For large pipes we bolt a big tyred rim outside a crawler's small wheel, and this part carries it at the right distance. Take the small wheel's outer face as datum.

On that face is a round register, 78.9 in diameter and 2 high, with four M6 threads on a 68 circle. A boss 30 across, with the axle's bolt in it, stands 14 out. We want to tighten that bolt with the tyre on. The rim's inner face lies at 47. The rim is a pair of 4 mm discs with a 40 bore, four M6 clearance holes on the 68 circle and, turned 45° from them, four M5 clearance holes on a 56 circle. The M5 screws draw the discs together against your part. The M6 screws run through everything into the small wheel.

A drop puts 880 N on the tyre, 51 from the datum, and peak torque is 26 N m. Wet and gritty; 600 a year.

I make it a cup, turned from solid 304 bar, since hollow bar this wide has too big a bore for the spigot: 84 outside, 79 inside, 47 long, with a 5 mm floor at the rim end. The bore slides over the wheel's register and the cavity clears the boss.

The wall is only 2.5, but a tube this wide is stiff. The drop gives 880 × 51 = 45 N m, which over a section modulus of 12,700 mm³ is under 4 MPa.

The floor sets the material. It holds the four M5 threads that pull the rim together, and 5 mm is one diameter of thread, which I accept in stainless but not in aluminium. The M6 holes beside them are clear.

A 39.9 spigot centres both discs. It is 7 long against their 8, so it never stands proud. Its 34 bore lets a key through to the axle's bolt.

CAD program (FreeCAD, mm):

```python
"""Wheel spacer."""

import math
import FreeCAD as App
import Part
from FreeCAD import Vector

TRACK = 316
RIM_DISC = 4
RIM_BORE = 40
WHEEL_W = 35
WHEEL_X = 72
SPACER_D = 84
SPACER_BORE = 79
SPACER_FLOOR = 5
SPACER_L = TRACK / 2 - RIM_DISC - WHEEL_X - WHEEL_W
WHEEL_SCREW_R, RIM_SCREW_R = 34, 28
CLEAR = {2: 2.4, 2.5: 2.9, 3: 3.4, 4: 4.5, 5: 5.5, 6: 6.6}


def polar(r, angles):
    return [(r * math.cos(math.radians(a)), r * math.sin(math.radians(a))) for a in angles]


def turned(profile):
    """The section of a turned piece from (radius, z)."""
    points = [Vector(r, 0, z) for r, z in profile]
    return Part.Face(Part.makePolygon(points + points[:1]))


def holes(d, depth, z, points):
    return [Part.makeCylinder(d / 2, depth, Vector(x, y, z - depth)) for x, y in points]


WHEEL_SCREWS, RIM_SCREWS = polar(WHEEL_SCREW_R, range(45, 360, 90)), polar(RIM_SCREW_R, range(0, 360, 90))
SPACER = [(SPACER_BORE / 2 + 0.4, 0), (SPACER_D / 2 - 0.4, 0), (SPACER_D / 2, 0.4), (SPACER_D / 2, SPACER_L - 0.5), (SPACER_D / 2 - 0.5, SPACER_L), (RIM_BORE / 2 - 0.05, SPACER_L),
          (RIM_BORE / 2 - 0.05, SPACER_L + 6.5), (RIM_BORE / 2 - 0.55, SPACER_L + 7), (17, SPACER_L + 7), (17, SPACER_L - SPACER_FLOOR), (SPACER_BORE / 2, SPACER_L - SPACER_FLOOR), (SPACER_BORE / 2, 0.4)]

spacer = turned(SPACER).revolve(Vector(0, 0, 0), Vector(0, 0, 1), 360)
spacer = spacer.cut(holes(CLEAR[6], SPACER_FLOOR, SPACER_L, WHEEL_SCREWS))
spacer = spacer.cut(holes(5, SPACER_FLOOR, SPACER_L, RIM_SCREWS))

result = spacer
Part.show(result)
```
